- Carries the approval marks of a pneumatic valve actuator, readable for the life of the product.
- Place: a flat, anodised aluminium flank that leans back 11 degrees. The space free for it is 70 mm long and 41 mm high.
- Print area needed: 40 x 14 mm.
- Nothing touches it in use, but it is hosed down, wiped with oily rags and stands in the sun.
- -20 to 80 °C.
- 10,000 a year. The marks differ between markets, so short print runs must be possible.

Engraving the marks would tie each housing to one market, so they go on a printed label that is stuck on last. PET film stands oil, water and 80 °C, and at 0.1 mm it lies close to the metal, with hardly an edge for a rag to catch. Plain PET turns brittle in the sun, though, and bare print fades and wears off under the rags. The film must therefore be a clear, UV-stabilised grade, printed in lightfast ink on its back, with a pale coat behind the print.

The label is 45 x 16 mm, which leaves a margin of 2.5 mm at the ends and 1 mm above and below the print. Its corners are rounded to 1 mm, since sharp ones are the first to lift.

It is cut with a steel-rule die. The same die serves every version of the print, so a short run for one market needs no new tool.

CAD program (OpenSCAD, mm):

```openscad
// Approval label.

$fn = 96;

approval_label = [45, 16];
label_film = 0.1;

module label(length, height) {
    linear_extrude(label_film)
        offset(r = 1)
            square([length - 2, height - 2], center = true);
}

label(approval_label[0], approval_label[1]);
```
